A watertight connector needs a collar that locking rings pull on, whether the ring belongs to a plug or to the connector's lid. We need 10,000 a year.

Take the collar's rear face as z = 0, forward positive. It goes on from the front over a nylon body: 77.0 mm diameter at z = 0, 76.8 at z = 12.8, then a 75.8 groove to z = 16, with a 77.4 barb in front. A rib on the body at 6 o'clock is 12 wide and reaches radius 40.5.

Each ring has two opposite lugs, 30 degrees long and 89 apart, inside a 105 bore. They pull forward at z = 11.5 on a right-hand helix of 7.2 lead, with up to 670 N in all and 5 N m. They must enter 73 degrees before the locked position. Locked, they reach from 3 to 4 and from 9 to 10 o'clock, seen from the front.

At 12 o'clock, the lid's arm, 29 wide, passes 43.2 above the axis. When the lid is fully open, its heels strike the rear face there, 39 to 44 above the axis.

Two ramps, each 104 degrees long, leave gaps of 76 degrees for the 30 degree lugs. With 7.2 mm of lead at 46 mm radius the slope is 0.025, far below nylon's friction, so a locked ring stays put.

The ramps stand 5.2 mm out and are 3 mm thick. Each takes up to 335 N, 3.7 mm from its root. Over 20 mm of root that is 1,240 N mm / 30 mm³ = 41 MPa, to be tested in PA6.

The collar is injection moulded, with draft both ways from a parting near the ramps, so it opens along the axis without slides. A 3 mm lip at the front snaps into the groove and catches 0.75 mm deep behind the barb, which takes the forward pull. A keyway over the body's rib takes the torque. It would thin the ring, so a pad bridges it outside. A second pad at 12 o'clock backs the lid's heels, and is cut flat under the arm.

CAD program (FreeCAD, mm):

```python
"""Bayonet collar."""

import math

import FreeCAD as App
import Part
from FreeCAD import Vector

DRAFT = 0.5
WALL = 3
BLEND = 0.8
NECK_R = 37.9
KEY_RIB_W, KEY_RIB_R = 13, 41  # the body's rib at its root, 55.5 behind z = 0; draft leaves 12 and 40.5 here
COLLAR_Z, COLLAR_L, COLLAR_WAIST, COLLAR_R = 55.5, 16, 12.7, 42.3
COLLAR_LIP, COLLAR_CATCH = 3, 0.8  # the thin neck gives as the lip snaps over its barb
PAD_R, PAD_L = 45, 6  # they end behind the track of a plug's lugs
RAMP_Z, RAMP_R, RAMP_LEAD, RAMP_SPAN, NOTCH_SPAN = 67, 47.5, 7.2, (-66, 38), (16, 29)
ARM_W = 29
ARM_Y = 43.2

ORIGIN = Vector(0, 0, 0)
Z_AXIS = Vector(0, 0, 1)


def annulus(r0, r1, z0, z1, span):
    base = Vector(0, 0, z0)
    sector = Part.makeCylinder(r1, z1 - z0, base, Z_AXIS, span[1] - span[0])
    body = sector.cut(Part.makeCylinder(r0, z1 - z0, base))
    return body.rotated(ORIGIN, Z_AXIS, span[0])


def post(r, root, tip, draft=DRAFT):
    """A round post, or the core of a hole, that narrows from its root."""
    length = abs(tip - root)
    tip_r = r - length * math.tan(math.radians(draft))
    return Part.makeCone(r, tip_r, length, Vector(0, 0, root), Vector(0, 0, tip - root))


def bar(width, height, root, tip):
    """A rectangular post that narrows from its root."""
    length = abs(tip - root)
    inset = length * math.tan(math.radians(DRAFT))
    x, y = width / 2, height / 2
    # a wedge narrows along its own Y, which is then turned up or down
    body = Part.makeWedge(-x, 0, -y, inset - y, inset - x, x, length, y, y - inset, x - inset)
    body.rotate(ORIGIN, Vector(1, 0, 0), 90 if tip > root else -90)
    body.translate(Vector(0, 0, root))
    return body


def key(width, r, root, tip, corner=0):
    """The keyway, or a pad over it: a strip of a cylinder at 6 o'clock."""
    body = post(r, root, tip).common(bar(width, 20, root, tip).translated(Vector(0, -r, 0)))
    if corner:
        sides = [e for e in body.Edges if root + 1 < e.CenterOfMass.z < tip - 1]
        sides.sort(key=lambda e: e.CenterOfMass.y)
        body = body.makeFillet(corner, sides[:2])
    return body


def ramp(r0, r1, z0, z1, span):
    """A right-hand helical strip that would lie between z0 and z1 at angle 0."""
    rise = RAMP_LEAD / 360
    path = Part.makeHelix(RAMP_LEAD, rise * (span[1] - span[0]), r0)
    profile = Part.makePolygon([
        Vector(r0, 0, z0),
        Vector(r1, 0, z0),
        Vector(r1, 0, z1),
        Vector(r0 + 0.1, 0, z1),
        Vector(r0, 0, z0),
    ])
    body = path.makePipeShell([profile], True, True)  # solid, Frenet
    body.rotate(ORIGIN, Z_AXIS, span[0])
    body.translate(Vector(0, 0, rise * span[0]))
    return body


def collar_pads(r, length):
    """Strips that bridge the collar's keyway and stop the lid's heels"""
    return [key(KEY_RIB_W + 8, r, 0, length), key(ARM_W, r, 0, length).rotated(ORIGIN, Z_AXIS, 180)]


flank = RAMP_Z - COLLAR_Z
collar = post(COLLAR_R, COLLAR_WAIST, 0, draft=1)
collar = collar.fuse(post(COLLAR_R, COLLAR_WAIST, COLLAR_L, draft=1))
collar = collar.multiFuse(collar_pads(PAD_R, PAD_L) + collar_pads(COLLAR_R + 0.6, COLLAR_L)).removeSplitter()
arm_room = bar(ARM_W + 1, 10, COLLAR_L, 0).translated(Vector(0, ARM_Y + 4.3, 0))
collar = collar.cut(arm_room)  # room for the lid's arm

strip = ramp(COLLAR_R - 1, RAMP_R, flank, flank + WALL, RAMP_SPAN)
notch = annulus(RAMP_R - 1.8, RAMP_R + 1, 0, COLLAR_L, NOTCH_SPAN)
collar = collar.multiFuse([strip, strip.rotated(ORIGIN, Z_AXIS, 180)]).removeSplitter()
for angle in (0, 180):
    collar = collar.cut(notch.rotated(ORIGIN, Z_AXIS, angle))

collar = collar.cut(post(NECK_R + COLLAR_CATCH + 0.1, 0, COLLAR_L - COLLAR_LIP, draft=1))
collar = collar.cut(post(NECK_R + 0.05, COLLAR_L - COLLAR_LIP, COLLAR_L))
collar = collar.cut(key(KEY_RIB_W - 0.5, KEY_RIB_R - 0.3, 0, COLLAR_L, BLEND))

result = collar.removeSplitter()
Part.show(result)
```
